Sheets of this kind, stacked 39 mm high, form the stator core of a ten-pole servo motor.

- Housing: aluminium, with a 116 mm bore, shrunk onto the core over a coat of epoxy. A land near each end of the core must grip and centre it; the bond between the lands carries the torque at every temperature. A fixture blade has to set the core's angle as it goes in.
- Rotor: 80.4 mm across, with 0.5 mm of air round it.
- Twelve coils, each round a single tooth, with 73 turns of 0.63 mm wire. The winding needle is 2 mm thick.
- Each tooth carries about 0.64 mWb, at up to 250 Hz.
- End insulators have a 1.9 mm peg on each tooth's centre line, 53 mm from the axis.
- For every stator sheet the motor also needs a rotor sheet of the same steel, up to 77 mm across.
- 78 per motor make 1,560,000 a year.

At 1.5 million a year a progressive die is the natural tool, working 0.5 mm M400-50A strip. The bore is 81.4 mm, so the 77 mm rotor sheet drops out of the same strip first, with 2.2 mm to spare all round.

Teeth 10 mm wide carry 0.64 mWb / (10 × 39 mm²), about 1.6 T. Each tooth's flux splits in two in the yoke, which is 5.3 mm at its narrowest, a little over half a tooth. The slots open by 3 mm, so the 2 mm needle passes.

The outside is 116.09 mm, which gives the housing 0.09 mm of shrink. It is held within 0.055 mm either way, since the grip of the lands depends on it. That grip does not last in the heat: on this diameter aluminium outgrows steel by about 0.0013 mm per degree, so 0.09 mm is gone once both are some 70 °C warmer, and sooner at the lower limit. From there on the epoxy alone holds the core, so it must not be left out. Peg holes of 2 mm lie in the yoke on the teeth's centre lines. A round notch of 1.5 mm radius in the rim takes the fixture's blade. It stands behind a tooth, where the yoke is deepest.

CAD program (CadQuery, mm):

```python
"""Stator lamination."""

from math import cos, radians, sin, tan
import cadquery as cq

TEETH = 12
SHEET = 0.5
STATOR_D, STATOR_BORE, SHRINK = 116, 81.4, 0.09
CLOCK_NOTCH_R = 1.5                                 # the shrinking fixture's blade runs in it, and sets the core's angle in the housing
TOOTH_W, SLOT_IN, SLOT_OUT, SLOT_OPENING = 10, 42, 51, 3
PEG_AT = 53
PEG_HOLE = 2
HALF_SLOT = radians(180 / TEETH)


def turn(point, angle):
    """A point (with its corner radius, if it has one) turned about the origin."""
    a = radians(angle)
    return (point[0] * cos(a) - point[1] * sin(a), point[0] * sin(a) + point[1] * cos(a), *point[2:])


def round_corners(body, corners):
    """The plate with a fillet at each corner given as (x, y, radius)."""
    for x, y, radius in [c for c in corners if len(c) > 2]:
        body = body.edges(cq.selectors.NearestToPointSelector((x, y, SHEET / 2))).fillet(radius)
    return body


def outline(corners):
    """A polygon, as thick as the sheet; a corner is (x, y) or (x, y, radius)."""
    body = cq.Workplane("XY").polyline([c[:2] for c in corners]).close().extrude(SHEET)
    return round_corners(body, corners)


SLOT_ANGLES = [k * 360 / TEETH for k in range(TEETH)]           # the first slot lies on +y
TOOTH_ANGLES = [a + 180 / TEETH for a in SLOT_ANGLES]
PEG_PLACES = [turn((0, PEG_AT), a) for a in TOOTH_ANGLES]


def beside_slot(y, gap):
    """How far from a tooth's centre line a point at y lies, if it keeps that gap from the slot's middle."""
    return y * tan(HALF_SLOT) - gap / cos(HALF_SLOT)


def slot_corners():
    """One slot, centred on +y; its opening runs on into the bore."""
    half = [(TOOTH_W / 2, SLOT_OUT, 0.4), (TOOTH_W / 2, SLOT_IN, 0.4), (beside_slot(SLOT_IN, SLOT_OPENING / 2), SLOT_IN, 0.3),
            (beside_slot(SLOT_IN - 4, SLOT_OPENING / 2), SLOT_IN - 4)]
    left = [turn(p, 180 / TEETH) for p in half]
    return [(0, SLOT_OUT / cos(HALF_SLOT), 2), *left, *[(-p[0], *p[1:]) for p in left[::-1]]]


CLOCK_NOTCH_AT = turn((0, STATOR_D / 2), TOOTH_ANGLES[0])

lamination = cq.Workplane("XY").circle((STATOR_D + SHRINK) / 2).circle(STATOR_BORE / 2).extrude(SHEET)

slot = outline(slot_corners())
for angle in SLOT_ANGLES:
    lamination = lamination.cut(slot.rotate((0, 0, 0), (0, 0, 1), angle))

pegs = cq.Workplane("XY").pushPoints(PEG_PLACES).circle(PEG_HOLE / 2).extrude(SHEET)
clock_notch = cq.Workplane("XY").pushPoints([CLOCK_NOTCH_AT]).circle(CLOCK_NOTCH_R).extrude(SHEET)

result = lamination.cut(pegs).cut(clock_notch)
```
